This cross frame stands under the pilot's knees in a light aircraft, 1,385 mm from the nose. It holds the skin in shape, ties it to two keel beams and supports the canopy sill. Heights are from the hull's waist. The skin is parted there: the upper shell is bonded to this frame, while the lower shell is screwed to tabs on the upper one and must come off for service. The hull here is an ellipse about 429 mm in half width, 378 mm high and 256 mm deep, with a 3 mm skin. The keel beams are 24 × 80 mm, centred 217 mm either side and 50 mm below the waist, and run straight through.

On each side a 9 mm thick latch rail ends here, centred 402.5 mm out, with a tenon from 28 to 56 mm high. The sill frame's underside is at 81 mm. Cables pass below each keel beam, round a point 226 mm out and 118 mm down. The pilot's legs cross over the middle. Build 12 a year.

A flat frame with many openings suits 9 mm plywood, cut by laser: no tooling, and it bonds well to the skin. The outline stops 0.1 mm inside the skin, measured at the narrower face because the hull tapers. Above the waist that gap is for adhesive, along the horns' outer edges, about 81 mm high each. Below the waist it stays dry, so that the lower shell comes off.

The middle is cut down to 10 mm above the waist, 20 mm over the keel beams, so the legs pass. A horn is left at each side, 55 mm wide at its foot and 45 mm at its top, rising to the sill frame. The horns carry the sill and take the rails' tenons in slots of 9.8 × 28.2 mm, wider than the rail because it arrives 3.5° off square.

The keel slots have 0.2 mm a side, enough to thread the frame along the beams before bonding. Cable windows of 44 × 34 mm sit under them. A 350 × 140 mm window below the waist and two 70 mm holes take out weight.

The part in FreeCAD (millimetres):

```python
"""Knee bulkhead, drawn lying flat: y is the height above the waist, and z points forward from the aft face."""

import FreeCAD as App
import Part
from FreeCAD import Vector
from math import hypot, pi, radians, sqrt, tan

LENGTH = 4200
AXIS_DROP = 50  # middle of the keel beams, below the waist
BOND = 0.1
HULL = [(0, 0, 0, 0), (60, 82, 68, 52), (200, 158, 143, 98), (400, 230, 208, 142), (800, 338, 297, 204),
        (1300, 420, 370, 250), (1900, 455, 403, 275), (2400, 441, 388, 263), (2900, 368, 322, 213),
        (3300, 260, 232, 153), (3750, 136, 120, 85), (LENGTH, 22, 20, 18)]
SKIN = 3
SILL = 85
SILL_FRAME = (-4, 3, 0, 25)
SHELL_EDGE = SILL_FRAME[0] - BOND
LATCH_Y = 1500
RAIL_X = 409.5
RAIL_SLANT = 3.5
RAIL_TENON = (28, 56)
KEEL_WIDTH = 24
KEEL_HEIGHT = 80
KEEL_IN = 205
KEEL_X = KEEL_IN + KEEL_WIDTH / 2
PLY = 9
KNEE_BULKHEAD = 1385
HORN = 55  # the three forward bulkheads rise beside the skin, this wide at the waist, and carry the sill
LANE = (226, -118, 44, 34)  # the cables run fore and aft under the keel beams, through windows of this place and size


def hull_curves():
    """Natural cubic splines through the hull's rows, over the root of the station, which rounds the nose."""
    knots = [sqrt(row[0]) for row in HULL]
    step = [b - a for a, b in zip(knots, knots[1:])]
    curves = []
    for column in (1, 2, 3):
        value, bend = [row[column] for row in HULL], [0.0] * len(HULL)
        for _ in range(40):
            for i in range(1, len(HULL) - 1):
                turn = (value[i + 1] - value[i]) / step[i] - (value[i] - value[i - 1]) / step[i - 1]
                bend[i] = (6 * turn - step[i - 1] * bend[i - 1] - step[i] * bend[i + 1]) / (2 * (step[i - 1] + step[i]))
        curves.append((value, bend))
    return knots, curves


def girth(y, wall=0.0):
    """Half width, height and depth of the hull at a station, that far inside its skin."""
    if wall:
        return [v - wall * hypot(1, (q - p) / 0.2) for v, p, q in zip(girth(y), girth(y - 0.1), girth(y + 0.1))]
    knots, curves = hull_curves()
    i = min(sum(k <= sqrt(y) for k in knots), len(knots) - 1) - 1
    step = knots[i + 1] - knots[i]
    t = (sqrt(y) - knots[i]) / step
    return [(1 - t) * v[i] + t * v[i + 1] + step**2 / 6 * (((1 - t) ** 3 - 1 + t) * m[i] + (t**3 - t) * m[i + 1]) for v, m in curves]


def rail_x(y):
    return RAIL_X + (y - LATCH_Y) * tan(radians(RAIL_SLANT))


def block(x, y, width, height, radius=0):
    """A block as thick as the plywood, centred on x and y, with its upright edges rounded."""
    box = Part.makeBox(width, height, PLY, Vector(x - width / 2, y - height / 2, 0))
    if radius:
        box = box.makeFillet(radius, [e for e in box.Edges if e.BoundBox.ZLength > PLY / 2])
    return box


top = 10
windows = [(0, -140, 350, 140), LANE]
holes = [(300, -80, 70)]

# Its edge clears the tapering skin by the bond line, at the narrower face.
half, high, deep = (min(pair) for pair in zip(girth(KNEE_BULKHEAD - PLY / 2, SKIN + BOND),
                                              girth(KNEE_BULKHEAD + PLY / 2, SKIN + BOND)))
upper = Part.ArcOfEllipse(Part.Ellipse(Vector(0, 0, 0), half, high), 0, pi).toShape()
lower = Part.ArcOfEllipse(Part.Ellipse(Vector(0, 0, 0), half, deep), pi, 2 * pi).toShape()
section = Part.Face(Part.Wire([upper, lower]))
plate = section.extrude(Vector(0, 0, PLY))

cutters = [
    block(0, top + 250, 2 * round(half - HORN), 500, 12),
    block(0, SILL + SHELL_EDGE + 250, 1000, 500),
]
for side in (-1, 1):
    cutters.append(block(side * rail_x(KNEE_BULKHEAD), sum(RAIL_TENON) / 2, PLY + 0.8, RAIL_TENON[1] - RAIL_TENON[0] + 0.2))
    cutters.append(block(side * KEEL_X, -AXIS_DROP, KEEL_WIDTH + 0.4, KEEL_HEIGHT + 0.4))
for x, z, width, height in windows:
    for place in {x, -x}:
        cutters.append(block(place, z, width, height, 12))
for x, z, d in holes:
    for place in (x, -x):
        cutters.append(Part.makeCylinder(d / 2, PLY, Vector(place, z, 0)))

result = plate.cut(cutters)
Part.show(result)
```
